- Closes the front of a hollow push rod and takes the customer's linkage. Load: 4 kN, push and pull.
- Datum: the rod's front face.
- Behind it: rod 28.55 mm outside, with an M24 × 1.5 thread that takes a shank up to 13 mm long. A moving screw tip comes within 18 mm of the datum.
- In front: the linkage's 1/2-20 UNF stud enters 16 mm deep and seats 12.7 mm ahead of the datum.
- At assembly a 28.6 mm bronze sleeve and a polyurethane wiper are slid on over this part.
- The rod's chrome may not be gripped, so a wrench on this part must tighten both ends of the rod to 40 N m. Both threads are bonded for good.
- Dust and splashes outside; water must not enter the rod.
- 300 a year.

It needs wrench flats, yet must pass through the rod's own sleeve. A full 26 mm hexagon is 30 mm over its corners, so I turn the head to 28.4 mm first and mill the flats afterwards. Each flat is still 11 mm wide, enough for 40 N m, and the turned corners carry the wiper over.

The linkage thread is 18 mm deep, with 16 needed, and the head is only 12.7 long. The hole therefore runs on into the M24 × 1.5 shank. It stops 2.4 mm short of the shank's end, so no water gets through the part. The thread round the shank would let water creep in if it were dry; the adhesive that bonds it must fill it all the way round.

The weakest section is the shank's run-out groove, 21.8 mm outside and 12.7 inside: 4,000 N / 247 mm² = 16 MPa from the load, and about 34 MPa more from tightening to 40 N m. C45 bar, turned, tapped and blackened, is ample, and steel threads stand repeated changes of linkage.

The model, in FreeCAD:

```python
"""Rod nose. A little under the rod's size, so that sleeve and wiper pass over it.

z = 0 is the shank's end, and z points forward; the rod's front face lies at z = 13.
"""

import FreeCAD as App
import Part
from FreeCAD import Vector
from math import cos, radians, sin, tan

# threads: diameter, pitch, drill
TOOL_THREAD = (12.7, 25.4 / 20, 11.5)  # 1/2-20 UNF
ROD_THREAD = (24, 1.5, 22.5)  # in both ends of the rod
DRILL_POINT, DRILL_PAST = 140, 2.5  # degrees; pitches of drilled hole below a thread
LEAD_IN = 0.5
EDGE = 0.3
RELIEF_W = 3  # run-out groove of the turned threads
NOSE_L, NOSE_FLATS, NOSE_D = 12.7, 26, 28.4
NOSE_SHANK_L, TOOL_DEPTH = 13, 18  # the tool's hole has 16 of full thread
DOWN = Vector(0, 0, -1)


def half_section(corners):
    """The half section of a round piece, from (diameter, z) corners."""
    points = [Vector(d / 2, 0, z) for d, z in corners]
    return Part.Face(Part.makePolygon(points + points[:1]))


def turned(corners):
    """A round piece about the z axis, from (diameter, z) corners."""
    return half_section(corners).revolve(Vector(0, 0, 0), Vector(0, 0, 1), 360)


def point_length(d):
    return d / 2 / tan(radians(DRILL_POINT / 2))


def drill_depth(thread, depth):
    d, pitch, drill = thread
    return round(depth + DRILL_PAST * pitch, 1)


def relief_d(thread):
    d, pitch, drill = thread
    return round(d - 1.5 * pitch, 1)


def drilled(d, depth):
    """A blind hole from z = 0 down, with the drill's point."""
    return turned([(0, 0), (d, 0), (d, -depth), (0, -depth - point_length(d))])


def tapped(thread, depth):
    """A blind tapped hole from z = 0 down."""
    d, pitch, drill = thread
    hole = drilled(drill, drill_depth(thread, depth))
    return hole.fuse(Part.makeCylinder(d / 2, depth, Vector(0, 0, 0), DOWN)).removeSplitter()


def countersink(d):
    """A cone of 90 degrees from z = 0 down."""
    return Part.makeCone(d / 2, 0, d / 2, Vector(0, 0, 0), DOWN)


def threaded_shank(thread, length):
    """Corners of a male thread from its tip at z = 0 to the run-out at its shoulder."""
    d, pitch, drill = thread
    return [(d - 2, 0), (d, 1), (d, length - RELIEF_W), (relief_d(thread), length - RELIEF_W), (relief_d(thread), length)]


NOSE_END = NOSE_SHANK_L + NOSE_L


def nose_section():
    r = NOSE_FLATS / 2 / cos(radians(30))
    points = [Vector(r * cos(radians(a)), r * sin(radians(a)), 0) for a in range(30, 390, 60)]
    return Part.Face(Part.makePolygon(points + points[:1]))


head = [(NOSE_D, NOSE_SHANK_L), (NOSE_D, NOSE_END - EDGE), (NOSE_D - 2 * EDGE, NOSE_END), (0, NOSE_END)]
nose = turned([(0, 0), *threaded_shank(ROD_THREAD, NOSE_SHANK_L), *head])
nose = nose.common(nose_section().extrude(Vector(0, 0, NOSE_END)))
top = Vector(0, 0, NOSE_END)
nose = nose.cut(tapped(TOOL_THREAD, TOOL_DEPTH).translated(top))
nose = nose.cut(countersink(TOOL_THREAD[0] + 2 * LEAD_IN).translated(top))

result = nose.removeSplitter()
Part.show(result)
```
